Concrete dust falls straight down a drill bit that works overhead. Please design the hood that catches it round the hammer's chuck and leads it to a suction hose.

Datum: the drill's axis, at the top of the plate that the hood stands on; z up.
- Plate: M4 threads at (0, ±39).
- Chuck: 40 mm wide, z = 7 to 47. Fingers must reach its sleeve from both sides to change bits, which are up to 16 mm thick.
- Hose cuff: comes up from below at (−55, 66) with a 35 mm spigot, 26 long; its shoulder is at z = −35. The plate is cut away for 26 mm round this axis.
- Rubber bellows: slips over a 64 mm round rim, from z = 69 upward.
- Height: every millimetre costs drilling depth, so stay below z = 80.

Loads are light: suction, vibration and the bellows' push. Ten a year.

A chamber, a sideways duct and a hose port in one airtight piece would need a mould with several cores. For ten a year I print it in PA12 powder, which is tough enough for vibration and needs no supports inside the duct.

The body is 64 mm wide with 2.5 mm walls, so the bellows fits directly and the chuck has 9.5 mm of room all round. A floor at z = 49, just 2 mm above the chuck, keeps most of the dust off it. Its 18 mm hole passes 16 mm bits. The rim ends at z = 73.

Above the floor, a duct 26 mm wide and 15 mm high leads to the port, whose 35 mm bore takes the cuff from below. The duct is narrower than the hose, so the suction has to be tested.

Two windows, 42 × 38 mm, let fingers at the sleeve. A 5 mm foot with two 4.5 mm holes takes the screws.

The part in FreeCAD (millimetres):

```python
"""Shroud. It stands on the carrier, the brief's plate, round the chuck; a duct leads from its top to the hose. z = 0 lies on the drill's axis, 45 below the plate's top."""

import math
import FreeCAD as App
import Part
from FreeCAD import Vector

TOOL_PLATE_T = 10
CARRIER_T = 15
DAMPER_H = 20
DRILL_X = 195
CARRIER_Z = TOOL_PLATE_T + DAMPER_H
SUCTION_AT, HOSE_D, SHROUD_Z, SHROUD_H, SHROUD_D = (140, 66), 35, 94, 18, 64
BIT_HOLE, CHUCK_WINDOW = 18, (42, 38)  # for anchor bits to 16; a window on each side lets the fingers at the chuck's sleeve
Z = Vector(0, 0, 1)
CLEAR = {3: 3.4, 4: 4.5, 5: 5.5, 6: 6.6, 8: 9, 10: 11}


def oblong(length, width, height, corner, r, axis):
    """A box with its four edges along an axis (0, 1 or 2 for x, y or z) rounded."""
    box = Part.makeBox(length, width, height, corner)
    edges = [e for e in box.Edges if abs((e.Vertexes[1].Point - e.Vertexes[0].Point)[axis]) > 1e-6]
    return box.makeFillet(r, edges)


def rod(point, d, length):
    return Part.makeCylinder(d / 2, length, point)


CARRIER_TOP = CARRIER_Z + CARRIER_T
SHROUD_HOLES = [(DRILL_X, y, 0) for y in (-(SHROUD_D + 14) / 2, (SHROUD_D + 14) / 2)]

r, top, wall = SHROUD_D / 2, SHROUD_Z + SHROUD_H + 6, 2.5
port = Vector(SUCTION_AT[0] - DRILL_X, SUCTION_AT[1], 0)


def duct(w, start, end):
    box = Part.makeBox(port.Length, w, end - start, Vector(0, -w / 2, start))
    return box.rotated(Vector(0, 0, 0), Z, math.degrees(math.atan2(port.y, port.x)))


feet = [Vector(x - DRILL_X, y, CARRIER_TOP) for x, y, _ in SHROUD_HOLES]

shroud = rod(Vector(0, 0, CARRIER_TOP), SHROUD_D, top - CARRIER_TOP)
shroud = shroud.multiFuse([
    oblong(18, SHROUD_D + 28, 5, Vector(-9, -(SHROUD_D + 28) / 2, CARRIER_TOP), 8, 2),
    duct(HOSE_D - 4, SHROUD_Z, top - 4),
    rod(port + Z * 10, HOSE_D + 5, top - 14),
]).removeSplitter()

cuts = [
    rod(Vector(0, 0, CARRIER_TOP), SHROUD_D - 2 * wall, SHROUD_Z - CARRIER_TOP),
    rod(Vector(0, 0, SHROUD_Z + wall), SHROUD_D - 2 * wall, SHROUD_H + 6),
    rod(Vector(0, 0, SHROUD_Z), BIT_HOLE, wall),
    oblong(2 * r, CHUCK_WINDOW[0], CHUCK_WINDOW[1], Vector(-r, -CHUCK_WINDOW[0] / 2, SHROUD_Z - 3 - CHUCK_WINDOW[1]), 6, 0),
    duct(HOSE_D - 4 - 2 * wall, SHROUD_Z + wall, top - 4 - wall),
    rod(port + Z * 10, HOSE_D, top - 14 - wall),
]
cuts += [rod(p, CLEAR[4], 5) for p in feet]
for c in cuts:
    shroud = shroud.cut(c)

result = shroud.removeSplitter()
Part.show(result)
```
